- This part is the front and roof of a 228 mm wide column at the right end of a hypoxia cabinet, with a dish airlock below and a touch screen above.
- Datum: x from the column's centre, v up the face from the cabinet's bottom edge, 25 mm above the bench.
- The face starts at v 37.5 and leans back 15°. The roof's top is 680 mm above the bench and ends 640 mm behind the datum edge. The edge between them continues the cabinet's 20 mm radius.
- Side walls, airlock floor and airlock ceiling join it gas-tight.
- Door gasket: 162 × 188 mm inside, centred at v 190. A hand carrying 91 mm dishes passes through.
- Door magnet: 25 mm across, 140 N, at v 312. M8 sensor 28 mm to its right.
- Hinge strip: M4 at x ±98, v 51.
- Screen: body 162 × 100 mm at v 531, M3 at ±89, ±56.
- The roof lets in cables and two 6 mm hoses, and carries two posts of a hood.
- Rear cover: M4 at x ±80.
- 80 a year.

The face and roof have to meet in a 20 mm radius, so I make both from one 10 mm acrylic sheet with a single hot bend through 75°. It is laser-cut first and annealed after bending, because stressed acrylic crazes under the cement that seals the airlock. Threads are drilled and tapped last.

The airlock opening is 150 × 176 mm. That leaves 6 mm of flat face inside the gasket, and (150 − 91) / 2 = 29.5 mm for fingers on each side of a dish.

The magnet is bonded into a 25.1 mm hole. Over the full thickness its pull is only 140 / (π × 25 × 10) = 0.18 MPa. The rear cover's M4 threads run into the roof's edge, with 3 mm of acrylic above and below them.

The screen's cut-out is 166 × 104 mm, 2 mm clear along each side. Its corners have a 5 mm radius, which leaves 5 − 3√2 = 0.76 mm at the body's square corners. It and every other hole stay at least 70 mm from the bend, where heating would distort them. The roof has a 60 × 30 mm slot for cables and two 30 mm holes for hoses.

CAD program (build123d, mm):

```python
"""Column front.

The origin lies on the bench at the column's centre, 25 mm below the datum edge; y runs to the rear and z up.
WIRE_SLOT and HOSE_HOLES count x from the cabinet's centre.
"""

from math import cos, radians, tan
from build123d import *

M3_FREE = 3.4
WIDTH, DEPTH, BOTTOM, TOP = 1154, 640, 25, 680
SLOPE, WALL, BEND_R = 15, 10, 20
SIDE = WIDTH / 2
TAP_DEPTH, DRILL_DEPTH = 11.5, 14  # blind M4 holes
COLUMN_W, COLUMN_V = 228, 37.5
COLUMN_X = SIDE + COLUMN_W / 2
LOCK_FLOOR = 90
BACK_SCREWS = [(x, z) for z in (LOCK_FLOOR - WALL / 2, TOP - WALL / 2) for x in (-80, 80)]
SCREEN_V = 531
SCREEN_CUT = (166, 104)
SCREEN_SCREWS = [(x, v) for x in (-89, 89) for v in (-56, 56)]
DOOR_V = 63
WINDOW_V = 127
LOCK_OPENING = (150, 176)
STRIP_SCREWS = [(-98, -12), (98, -12)]
KEEPER_V = 249
MAGNET_D = 25
SENSOR_OFF = 28
WIRE_SLOT, HOSE_HOLES = (680, 350), [(620, 440), (620, 490)]
AFT = Rot(-90, 0, 0)
CUT = Mode.SUBTRACT


def front_y(z, inset=0):
    """The y at height z of a plane that lies inset behind the sloping front."""
    return (z - BOTTOM) * tan(radians(SLOPE)) + inset / cos(radians(SLOPE))


def shifted(points, by):
    return [(x + by[0], y + by[1]) for x, y in points]


SLANT = Pos(0, 0, BOTTOM) * Rot(90 - SLOPE, 0, 0)
ROOF = Pos(0, 0, TOP)


def span(x0, x1, y0, y1, radius=0, mode=Mode.ADD):
    with Locations(((x0 + x1) / 2, (y0 + y1) / 2)):
        if radius:
            RectangleRounded(x1 - x0, y1 - y0, radius, mode=mode)
        else:
            Rectangle(x1 - x0, y1 - y0, mode=mode)


def peg(d, z0, z1, at=((0, 0),), mode=Mode.ADD):
    with Locations(*[(x, y, (z0 + z1) / 2) for x, y in at]):
        Cylinder(d / 2, z1 - z0, mode=mode)


def blind_threads(mouths, d=4, core=3.3, thread=TAP_DEPTH, depth=DRILL_DEPTH):
    """Tapped holes that run along -z of each mouth."""
    with Locations(*mouths):
        peg(d, -thread, 0, mode=CUT)
        peg(core, -depth, 0, mode=CUT)


def side_outline(inset, z0, z1, back, radius=0, corners="front"):
    """The cabinet seen from the side, with its top front corner, both front corners or all of them round."""
    with BuildSketch() as side:
        Polygon((front_y(z0, inset), z0), (back, z0), (back, z1), (front_y(z1, inset), z1), align=None)
        ordered = side.vertices().sort_by(Axis.X)
        if radius:
            fillet({"top": ordered[1:2], "front": ordered[:2], "all": ordered}[corners], radius)
    return side.sketch


with BuildPart() as front:
    with BuildSketch(Plane.YZ):
        add(side_outline(0, BOTTOM, TOP, DEPTH, BEND_R, "top"))
        add(side_outline(WALL, BOTTOM, TOP - WALL, DEPTH, BEND_R - WALL, "top"), mode=CUT)
    extrude(amount=COLUMN_W / 2, both=True)
    with BuildSketch(Plane(SLANT)):
        span(-COLUMN_W, COLUMN_W, -WALL, COLUMN_V)
        with Locations((0, DOOR_V + WINDOW_V)):
            RectangleRounded(*LOCK_OPENING, 6)
        with Locations((0, SCREEN_V)):
            RectangleRounded(*SCREEN_CUT, 5)
    extrude(amount=-WALL - 1, mode=CUT)
    with Locations(SLANT):
        peg(M3_FREE, -WALL, 0, shifted(SCREEN_SCREWS, (0, SCREEN_V)), CUT)
        peg(4, -WALL, 0, shifted(STRIP_SCREWS, (0, DOOR_V)), CUT)
        peg(MAGNET_D + 0.1, -WALL, 0, [(0, DOOR_V + KEEPER_V)], CUT)
        peg(8, -WALL, 0, [(SENSOR_OFF, DOOR_V + KEEPER_V)], CUT)
    with BuildSketch(Plane(ROOF * Pos(-COLUMN_X, 0))):
        with Locations(WIRE_SLOT):
            SlotOverall(60, 30)
        with Locations(*HOSE_HOLES):
            Circle(15)
    extrude(amount=-WALL, mode=CUT)
    blind_threads([Pos(x, DEPTH, z) * AFT for x, z in BACK_SCREWS[2:]])

result = front.part
```
